From floor to waist our service robot wears a conical skirt in two halves, and this is the front one. It hides the electronics and holds in air that fans blow through a filter, so it should have few openings. Trolleys bump it. 100 a year.

z = 0 is the floor; the robot's axis is the middle; the front is −y. The rear half meets it at y = 0.

- The base's flat top is at z = 140 and reaches out to a radius of 267.
- Support hoops have radii of 202 at z = 325, 169 at z = 620 and 143 at z = 815. The middle one has a soft seal on its edge that bridges up to 5 mm.
- At the top a collar's lip, radius 130.9, slips inside the skirt from z = 914; the collar's visible edge has a radius of 134 at z = 922.5.
- A laser scanner, Ø50 and 22 high, stands on the base at y = −192. It must see 240°.
- Four plastic blocks, 13 high, hold this half: at each side one lies on the lowest hoop and one under the highest. Each is bonded inside the skirt along the last 32 before y = 0 and reaches 32 past it, where an M3 screw fixes it to the hoop before the rear half goes on.

It is a plain half cone 781 high, at a hundred a year, so it is vacuum formed in ABS and routed. The open half has no undercut, and its edges spring off the tool.

The outer radius falls from 225 at z = 141 through 186 at z = 530 to 134 at z = 922. That follows the hoops with about 3.5 between them and the 2.6 wall: the seal closes the middle one, and a bumped skirt soon finds support. The lower edge stays 1 above the base, and the top meets the collar's edge flush.

The only opening is a slot for the scanner, cut up from the lower edge to z = 166, 4 above the scanner's top. It is 428 wide, so the skirt's outside begins again at y = −66. From the scanner that is a little over 120° to each side, just enough for the 240° asked. There are no screw holes in the front, which keeps it clean to look at: the four bonded blocks hold it, and the rear half hides their screws.

The part in build123d (millimetres):

```python
"""Front skirt."""

import math
from functools import cache
from build123d import *

SKIRT_LOW, SKIRT_TOP, SKIRT_WALL, SEAM = 141, 922, 2.6, 0.5
SKIRT_R = ((SKIRT_LOW, 225), (530, 186), (SKIRT_TOP, 134))  # height and radius
SCAN_HIGH, SCAN_WIDE = 166, 428  # the lidar's slot
CLEAR = {2: 2.4, 2.5: 2.9, 3: 3.4, 4: 4.5, 5: 5.5, 6: 6.6, 8: 9}
DOOR_HALF = 125
HATCH_TOP = 290
HOOP = 3
HOOP_Z = (325, 620, 815)
BLOCK_ANGLES = (45, 135)
BLOCK = (40, 22, 14)
REAR_SCAN = 360
PANEL_Z = 716
PANEL = (144, 168)
PANEL_R = 12


def block(x0, x1, y0, y1, z0, z1, mode=Mode.ADD):
    add(Solid.make_box(abs(x1 - x0), abs(y1 - y0), abs(z1 - z0), Plane((min(x0, x1), min(y0, y1), min(z0, z1)))), mode=mode)


def rod(d, start, way, long, mode=Mode.ADD):
    add(Solid.make_cylinder(d / 2, long, Plane(start, z_dir=way)), mode=mode)


def bore(d, start, way, deep):
    rod(d, start, way, deep, Mode.SUBTRACT)


def round_about(d, count, first=0):
    """Points evenly spaced on a circle."""
    return [(d / 2 * math.cos(a), d / 2 * math.sin(a)) for a in (math.radians(first + k * 360 / count) for k in range(count))]


Y = Vector(0, 1, 0)


def skirt_r(z):
    """The skirt's outer radius: a parabola through the three given points."""
    return sum(r * math.prod((z - other) / (h - other) for other, _ in SKIRT_R if other != h) for h, r in SKIRT_R)


@cache
def skirt_body(side, wall=0, more=0):
    """Half of the skirt as a solid, or of the room inside it; 'more' runs it on past both ends."""
    levels = [SKIRT_LOW - more + k * (SKIRT_TOP - SKIRT_LOW + 2 * more) / 4 for k in range(5)]
    wires = []
    for z in levels:
        r = skirt_r(z) - wall
        wires.append(Wire([Edge.make_three_point_arc((r, 0, z), (0, side * r, z), (-r, 0, z)), Edge.make_line((-r, 0, z), (r, 0, z))]))
    return Solid.make_loft(wires)


def block_seat(level):
    """For the rear half only: height of its screw holes just above that hoop, and the skirt's inner radius there."""
    z = HOOP_Z[level] + HOOP + BLOCK[2] / 2
    return z, skirt_r(z) - SKIRT_WALL


@cache
def make_skirt(side):
    """The front (-1) or rear (1) half, formed from sheet."""
    with BuildPart() as skirt:
        add(skirt_body(side))
        add(skirt_body(side, SKIRT_WALL, 1), mode=Mode.SUBTRACT)
        block(-250, 250, side * SEAM, -side * 250, 0, 1000, Mode.SUBTRACT)
        with BuildSketch(Plane.XZ) as openings:
            with Locations((0, SKIRT_LOW - 10)):
                RectangleRounded(SCAN_WIDE if side < 0 else REAR_SCAN, 2 * (SCAN_HIGH - SKIRT_LOW + 10), 8)
            if side > 0:
                with Locations((0, PANEL_Z)):  # for the panel with the stop button and the fans
                    RectangleRounded(*PANEL, PANEL_R)
                with Locations((0, SKIRT_LOW - 10)):  # the battery's hatch
                    RectangleRounded(2 * DOOR_HALF, 2 * (HATCH_TOP - SKIRT_LOW + 10), 8)
        extrude(amount=250, dir=side * Y, mode=Mode.SUBTRACT)
        for level in (0, 2) if side > 0 else ():
            for x, y in (round_about(2, 1, angle)[0] for angle in BLOCK_ANGLES):
                bore(CLEAR[3], (0, 0, block_seat(level)[0]), (x, y, 0), 250)
    return skirt.part


result = make_skirt(-1)
```
